- One of seven fingers on each jaw of a bag gripper; they reach under the bag.
- Datum: the jaw's pivot, with the jaw shut; "out" is away from the gripper's middle, which lies 305 inward.
- Carried under two bars whose lower faces slope down and outward at 33°. M8 threads at 89 out, 46 down, and 171 out, 99 down.
- The bag rests level, 332 down. It is up to 500 wide, centred on the gripper's middle, and needs about 100 to spare each side.
- Fingers should end about 50 short of the middle.
- They pass between rollers with 37 between them.
- Load: 117 N each at rest, about 150 from the gripper's middle. Bags land roughly and wear the surface.
- 14,000 a year.

A finger has to hang from a sloping bar, pass down beside the bag and turn under it. One flat bar with two bends does that without a weld at the corners, where bending is highest. S355 bends well and is strong enough.

The bar is 20 mm wide, which leaves 8.5 mm to each roller, and 12 mm thick. It leaves the carrying bars along their slope, turns square downward and then turns 57°, so the last 334 mm lie level. The tip stops about 51 mm short of the gripper's middle.

The weakest place is the outer 9 mm screw hole. There 117 N x 0.32 m = 37 N m acts on (20 - 9) x 12² / 6 = 264 mm³, which gives 140 MPa against a yield of 355. Both bends have an inside radius of 24 mm, twice the thickness, so the outside doesn't crack.

CAD program (build123d, mm):

```python
"""Finger. The origin is the jaw's pivot; x runs outward and down the bars' slope of 33 degrees, y square to it and upward."""

import math
from collections import namedtuple
from build123d import *

STOCK = 3  # a cut's depth where none is given
LEAD_IN = 0.8
PITCH = {3: 0.5, 4: 0.7, 5: 0.8, 6: 1, 8: 1.25, 10: 1.5, 12: 1.75, 16: 2, 20: 2.5, 24: 3}
CLEAR = {3: 3.4, 4: 4.5, 5: 5.5, 6: 6.6, 8: 9, 10: 11, 12: 13.5, 16: 17.5}


def polar(r, angle, at=(0, 0)):
    return (at[0] + r * math.cos(math.radians(angle)), at[1] + r * math.sin(math.radians(angle)))


def four(x, y, at=(0, 0)):
    return [(at[0] + i * x, at[1] + j * y) for i, j in ((1, 1), (-1, 1), (-1, -1), (1, -1))]


def corners(points):
    """Wheels for the corners (x, y, radius) of an anticlockwise polygon."""
    wheels = []
    for before, (x, y, r), after in zip(points[-1:] + points, points, points[1:] + points[:1]):
        a, b = ((Vector(*p[:2]) - Vector(x, y)).normalized() for p in (before, after))
        centre = Vector(x, y) + (a + b) * (r / abs(a.cross(b).Z))
        wheels.append((centre.X, centre.Y, math.copysign(r, -a.cross(b).Z)))
    return wheels


def belt(wheels, inset=0.0, z=0.0):
    """Lines and arcs anticlockwise round wheels (x, y, radius); a negative radius is a hollow."""
    wheels, runs, edges = [(Vector(x, y, z), r - inset) for x, y, r in wheels], [], []
    for (a, ra), (b, rb) in zip(wheels, wheels[1:] + wheels[:1]):
        turn = math.atan2((b - a).Y, (b - a).X) - math.acos((ra - rb) / (b - a).length)
        out = Vector(math.cos(turn), math.sin(turn))
        runs.append((a + out * ra, b + out * rb))
    for (p, q), (following, _) in zip(runs, runs[1:] + runs[:1]):
        edges.append(Edge.make_line(p, q))
        if (following - q).length > 1e-6:
            edges.append(Edge.make_tangent_arc(q, q - p, following))
    return Wire(edges)


def spun(points, at=(0, 0)):
    """A solid of revolution through (radius, z) or (radius, z, rounding), about an upright axis."""
    outline = belt(corners([(*p, 0)[:3] for p in points])) if any(len(p) > 2 for p in points) else Wire.make_polygon(points)
    return Pos(*at) * Rot(0, 0, 7) * Solid.revolve(Plane.XZ * Face(outline), 360, Axis.Z)


def bent(points, thickness, radius):
    """The section of a strip that is bent along these centre-line corners, with that inside radius."""
    points = [Vector(*p) for p in points]
    ways = [(b - a).normalized() for a, b in zip(points, points[1:])]
    sides = {1: [], -1: []}
    for p, a, b in zip(points, ways[:1] + ways, ways + ways[-1:]):
        turn = a.cross(b).Z
        for side, found in sides.items():
            q = p + Vector(a.Y + b.Y, -a.X - b.X) * (side * thickness / 2 / (1 + a.dot(b)))
            found.append((q.X, q.Y, (radius + thickness * (turn * side > 0)) * (abs(turn) > 1e-9)))
    return Face(belt(corners(sides[1] + sides[-1][::-1])))


Cut = namedtuple("Cut", "kind name side level points d depth inner pitch frame", defaults=(STOCK, 0, None, None))
SIDES = {"+X": (1, 0, 0), "-X": (-1, 0, 0), "+Y": (0, 1, 0), "-Y": (0, -1, 0), "+Z": (0, 0, 1), "-Z": (0, 0, -1)}


def mouths(cut):
    """A plane at each mouth of the cut, its z toward the tool."""
    axis = "XYZ".index(cut.side[1])
    planes = [Plane((*p[:axis], cut.level, *p[axis:]), SIDES["+Y" if axis == 0 else "+X"], SIDES[cut.side]) for p in cut.points]
    return planes if cut.frame is None else [Plane(cut.frame * plane.location) for plane in planes]


def tap_drill(cut):
    """Pitch, drill and drilled depth of a tapped hole."""
    pitch = cut.pitch or PITCH[cut.d]
    return pitch, round(cut.d - pitch + 0.01, 1), cut.inner or cut.depth + 3 * pitch


def cutter(cut):
    r, inner, depth = (cut.d / 2 if cut.kind != "flat" else 0), cut.inner / 2, cut.depth
    point = math.tan(math.radians(31))
    mouth = [(r, -LEAD_IN), (r + LEAD_IN + 0.2, 0.2), (0, 0.2)]
    if cut.kind == "flat":
        return Solid.extrude(Face(belt(corners([(*p, inner) for p in four(cut.d[0] / 2, cut.d[1] / 2)]))), (0, 0, depth + 1))
    if cut.kind == "slot":
        return Solid.extrude(Face(belt([(0, r - inner, r), (0, inner - r, r)], z=-depth)), (0, 0, depth + 1))
    if cut.kind == "tap":
        _, drill, drilled = tap_drill(cut)
        core = [(drill / 2, -drilled), (drill / 2, -depth)] if drilled > depth else [(drill / 2, -depth)]
        return spun([(0, -drilled - drill / 2 * point), *core, (r, -depth), (r, 1), (0, 1)])
    return spun({
        "face": [(0, 0), (r, 0), (r, depth + 1), (0, depth + 1)],
        "spigot": [(inner, 0), (r, 0), (r, depth + 0.2), (inner - LEAD_IN - 0.2, depth + 0.2), (inner, depth - LEAD_IN)],
        "channel": [(inner, -depth), (r, -depth), (r, 1), (inner, 1)],
        "recess": [(0, -depth), (r, -depth), *(mouth if inner else [(r, 1), (0, 1)])],
        "bore": [(0, -depth), (r, -depth), *mouth],
        "line": [*[(x, -depth - z) for x, z in mouth[::-1]], *mouth],
        "groove": [(0, -depth), (r, -depth), (r, 0), (0, 0)],
    }.get(cut.kind, [(0, -depth - r * point), (r, -depth), (r, 1), (0, 1)]))


def machine(cuts):
    """Takes the cuts off the part that is being built."""
    for cut in cuts:
        tool = cutter(cut)
        add([plane.location * tool for plane in mouths(cut)], mode=Mode.SUBTRACT)


JAW_SLOPE = 33
BAR = (30, 20)
BARS = (100, 197)
BAR_TOP = 30
FINGER = (20, 12)
FINGER_R = 24
FINGER_Y = BAR_TOP - BAR[1] - FINGER[1] / 2
FINGER_KNEE = (265, FINGER_Y)
FINGER_HEEL = polar(235, -90, FINGER_KNEE)
FINGER_PATH = [(BARS[0] - 16, FINGER_Y), FINGER_KNEE, FINGER_HEEL, polar(350, JAW_SLOPE - 180, FINGER_HEEL)]
FINGER_JIG = [Cut("drill", "screws", "+Y", FINGER_Y + FINGER[1] / 2, [(x, 0) for x in BARS], CLEAR[8], FINGER[1] + 1)]

with BuildPart() as finger:
    extrude(bent(FINGER_PATH, FINGER[1], FINGER_R), FINGER[0] / 2, both=True)
    machine(FINGER_JIG)

result = finger.part
```
